Behind the transom of a small jet boat, a spacer joins the hull to the pump's stator and surrounds the pump's steel wear ring.

Datum: pump axis; distances forward from the stator's front face; y to starboard, z up.
- Stator flange at 0, square to the axis.
- Rubber gasket on the transom: its face crosses the axis at 33.7 mm and leans 7 degrees, the top nearer the stator.
- Both cover a 64 mm circle, a 70 x 50 mm rectangle and a 12 mm circle at y 36.
- Wear ring: outside 52, from 44 mm ahead to 4 mm behind the datum. Close sockets in stator and hull duct centre it.
- Four M4 screws pass from stator to hull at y ±29, z ±19.
- Cooling water at up to 1.3 bar crosses at y 36, z 0, through 4 mm.
- Water pressure pushes the stator aft with up to 240 N, and steering pushes it sideways with 69 N.
- Sea water, sand, sun. 200 a year.

The front face leans 7 degrees and the back one is square, with six passages between them. Sintered PA12 gives that in one piece, without tooling or machining, and doesn't corrode.

The ring is already centred by its neighbours, so this part mustn't fight them. Its bore is 52.4 mm, which leaves 0.2 mm all round for adhesive. A small chamfer at the stator's end leads the ring in.

Around the bore is a 58 mm barrel with a 2.8 mm wall. Sleeves 9 mm wide carry the screws' clamping force straight from face to face; their holes are 4.5 mm. A fifth sleeve holds the 4 mm water gallery, with 2.5 mm of wall. The end flanges match the gasket and the stator. The aft one is 4 mm thick. The fore one ends on a plane square to the axis, so the lean makes it thinnest at the top, 3.8 mm, and thickest at the bottom.

The part in FreeCAD (millimetres):

```python
"""Pump housing, drawn in its place in the boat: X runs aft from the nose, Y to starboard, Z up from the keel. The brief's datum, the pump axis at the stator's front face, is at (1288, 0, 44)."""

import FreeCAD as App
import Part
from FreeCAD import Vector
from math import radians, tan

LENGTH = 1270
BOW = 6  # the flange round the hull's rim begins this far aft of the origin
STERN = BOW + LENGTH
SHEER = 133  # height of the underside of the hull's rim flange
FLANGE = 12
FLARE = 7
JET_Z = 44
PUMP_SCREWS = [(side * 29, up * 19) for side in (-1, 1) for up in (-1, 1)]
PUMP_FLANGE_D, PUMP_LUG_D, PUMP_GASKET = 64, 12, 1.5
SQUEEZED = 0.8  # what is left of a flat rubber gasket's thickness
RING_X = 1244
RING_D = 52
STATOR_X = 1288
TAP_Y = 36

# The plane across the boat: its X is to starboard, its Y up, its Z aft.
station = App.Rotation(Vector(1, 1, 1), 120)

# The transom's outer face: X to starboard, Y up the transom, Z aft.
transom = App.Placement(
    Vector(STERN - FLANGE - (SHEER - JET_Z) * tan(radians(FLARE)), 0, JET_Z),
    App.Rotation(Vector(0, 1, 0), FLARE) * station,
)

# Round pieces of the jet are drawn along its Z, at their distance from the nose.
jet = App.Placement(Vector(0, 0, JET_Z), station)


def pump_flange(x, thickness, diameter=PUMP_FLANGE_D):
    """A round flange with a lug each side for two screws; the starboard one holds the cooling gallery."""
    y, z = PUMP_SCREWS[-1]
    width, height = 2 * y + PUMP_LUG_D, 2 * z + PUMP_LUG_D
    lugs = Part.makeBox(width, height, thickness, Vector(-width / 2, -height / 2, x))
    corners = [e for e in lugs.Edges if e.BoundBox.ZLength > thickness / 2]
    lugs = lugs.makeFillet(PUMP_LUG_D / 2, corners)
    # the gallery's lug has its seam turned inward
    gallery = Part.makeCylinder(PUMP_LUG_D / 2, thickness, Vector(TAP_Y, 0, x))
    gallery = gallery.rotated(Vector(TAP_Y, 0, x), Vector(0, 0, 1), 180)
    disc = Part.makeCylinder(diameter / 2, thickness, Vector(0, 0, x))
    return disc.multiFuse([lugs, gallery]).removeSplitter()


def sleeve(y, z, width=9):
    """A round-ended rib from the jet's axis out to a screw or the gallery."""
    root = Vector(0, 0, RING_X)
    end = Vector(y, z, RING_X)
    along = Vector(y, z, 0).normalize()
    across = Vector(-along.y, along.x, 0) * (width / 2)
    profile = Part.Wire([
        Part.LineSegment(root - across, end - across).toShape(),
        Part.Arc(end - across, end + along * (width / 2), end + across).toShape(),
        Part.LineSegment(end + across, root + across).toShape(),
        Part.LineSegment(root + across, root - across).toShape(),
    ])
    return Part.Face(profile).extrude(Vector(0, 0, STATOR_X - RING_X))


# barrel, screw sleeves and gallery
barrel = Part.makeCylinder(RING_D / 2 + 3, STATOR_X - RING_X, Vector(0, 0, RING_X))
sleeves = [sleeve(y, z) for y, z in [*PUMP_SCREWS, (TAP_Y, 0)]]
housing = barrel.multiFuse(sleeves).removeSplitter()
housing = housing.multiFuse([pump_flange(RING_X, 18), pump_flange(STATOR_X - 4, 4)]).removeSplitter()

# bore with its chamfered mouth, screw holes and gallery
depth = STATOR_X - RING_X + 2
housing = housing.cut(Part.makeCylinder(RING_D / 2 + 0.2, depth, Vector(0, 0, RING_X - 1)))
housing = housing.cut(Part.makeCone(RING_D / 2 + 0.2, RING_D / 2 + 0.7, 0.5, Vector(0, 0, STATOR_X - 0.5)))
for y, z in PUMP_SCREWS:
    housing = housing.cut(Part.makeCylinder(4.5 / 2, depth, Vector(y, z, RING_X - 1)))
housing = housing.cut(Part.makeCylinder(4 / 2, depth, Vector(TAP_Y, 0, RING_X - 1)))
housing = housing.transformed(jet.toMatrix())

# everything forward of the seat on the squeezed gasket goes
forward = Part.makeBox(100, 100, 30, Vector(-50, -50, PUMP_GASKET * SQUEEZED - 30))
housing = housing.cut(forward.transformed(transom.toMatrix()))

result = housing.removeSplitter()
Part.show(result)
```
